- Carries cooling water through a pump's aluminium base and takes up to 250 W from it.
- The base has a straight 10.2 mm hole, 208 mm long between its end faces. Datum: the hole's middle.
- A compression fitting for 10 mm tube goes on each end. It grips the last 14 mm and needs about 20 mm of free tube behind it for a spanner.
- Water: 2 to 4 L/min at up to 5 bar. It attacks bare aluminium and must touch none.
- Heat must pass well from the base into the water.
- Base temperature stays below 70 °C.
- 300 a year.

Stainless 316 keeps the water off the aluminium and suits compression fittings. Standard instrument tube of 10 mm outside fits both the fittings and the hole, so the part only needs sawing, deburring and passivating.

The length is 278 mm: 208 mm in the base and 35 mm out of each end. That gives 14 mm for the fitting and 21 mm for the spanner.

A 1 mm wall leaves an 8 mm bore. At 5 bar the wall bears only 0.5 × 4 / 1 = 2 MPa, but the ferrule needs a firm tube to grip. At 2 L/min the water runs at 0.66 m/s, fast enough to be turbulent, which helps it take up heat. Heat-conducting epoxy fills the 0.1 mm all round, thin enough to pass the heat.

CAD program (CadQuery, mm):

```python
"""Water tube, along z. One end lies on z = 0; the hole's middle, the datum, is at z = 139."""

import cadquery as cq

WATER_TUBE = (8, 10, 278)

bore, d, height = WATER_TUBE

result = cq.Workplane("XY").circle(d / 2).circle(bore / 2).extrude(height)
```
